Four of these hold an optical reader's bridge 56 mm above the bed of a plate feed. They stand at the corners of a 400 x 50 mm rectangle. M4 screws enter 8 mm from below through the bed and 8 mm from above through the bridge. The bed ends 8 mm outside each axis, and a moving shuttle passes 11 mm inside it. A lift on the bridge can push with 100 N, 33 mm outside one long side of that rectangle, which loads one support with about 85 N. Its place is indoors, with occasional drips. Yearly need: 600.

Strength hardly matters: 85 N on a 12 mm round with an M4 hole is under 1 MPa. What counts is that four supports have the same height and stand square, so that the bridge lies flat over the plates.

I turn them from 12 mm aluminium bar, faced at both ends to 56 mm. That diameter leaves 5 mm to the shuttle and 2 mm to the bed's edge, and gives an end face 11.2 mm across round the screw. Both ends are tapped M4, with room below the screw for the tap's run-out, and 33 mm in the middle stays solid. The ends are alike, so a fitter cannot put one in upside down. The 0.4 mm chamfers keep burrs off the seats.

CAD program (build123d, mm):

```python
"""Pillar."""

from build123d import *

AX, AY, AZ = Vector(1, 0, 0), Vector(0, 1, 0), Vector(0, 0, 1)
CUT = Mode.SUBTRACT
PITCH = {2: 0.4, 2.5: 0.45, 3: 0.5, 4: 0.7, 5: 0.8, 6: 1, 8: 1.25, 10: 1}
LEAD_IN = 0.4


def seat(point, up=AZ, along=None):
    """The place of a piece whose z axis points up and whose x axis points along."""
    return Plane(point, x_dir=along or (AY if abs(up.X) > 0.9 else AX), z_dir=up).location


POST_TOP = 229
BED_Z = (POST_TOP, 237)
BRIDGE_Z = (293, 299)
PILLAR = (12, BRIDGE_Z[0] - BED_Z[1], 4, 8)


def rods(d, points, way, length, mode=Mode.ADD):
    with Locations([seat(p, way) for p in points]):
        Cylinder(d / 2, length, align=(Align.CENTER, Align.CENTER, Align.MIN), mode=mode)


def drill(d, points, way, depth):
    rods(d, points, way, depth, CUT)


def blind_thread(d, points, way, depth):
    """A tapped hole for a screw that enters by depth, with the tap's run-out and the core drill below it."""
    drill(d, points, way, depth + 2 * PITCH[d])
    drill(round(d - PITCH[d], 1) if d > 2.5 else d - PITCH[d], points, way, depth + 5 * PITCH[d])


def spun(profile, mode=Mode.ADD):
    """Revolves (diameter, z) corners about z."""
    with BuildSketch(Plane.XZ) as section:
        Polygon(*[(d / 2, z) for d, z in profile], align=None)
    revolve(section.sketch, Axis.Z, mode=mode)


def eased(d, z0, z1, edge=LEAD_IN):
    """The corners of a round length with a lead-in at both ends."""
    return [(d - 2 * edge, z0), (d, z0 + edge), (d, z1 - edge), (d - 2 * edge, z1)]


def post(d, length, thread, depth):
    with BuildPart() as part:
        spun([(0, 0), *eased(d, 0, length), (0, length)])
        blind_thread(thread, [(0, 0, 0)], AZ, depth)
        blind_thread(thread, [(0, 0, length)], -AZ, depth)
    return part.part


result = post(*PILLAR)
```
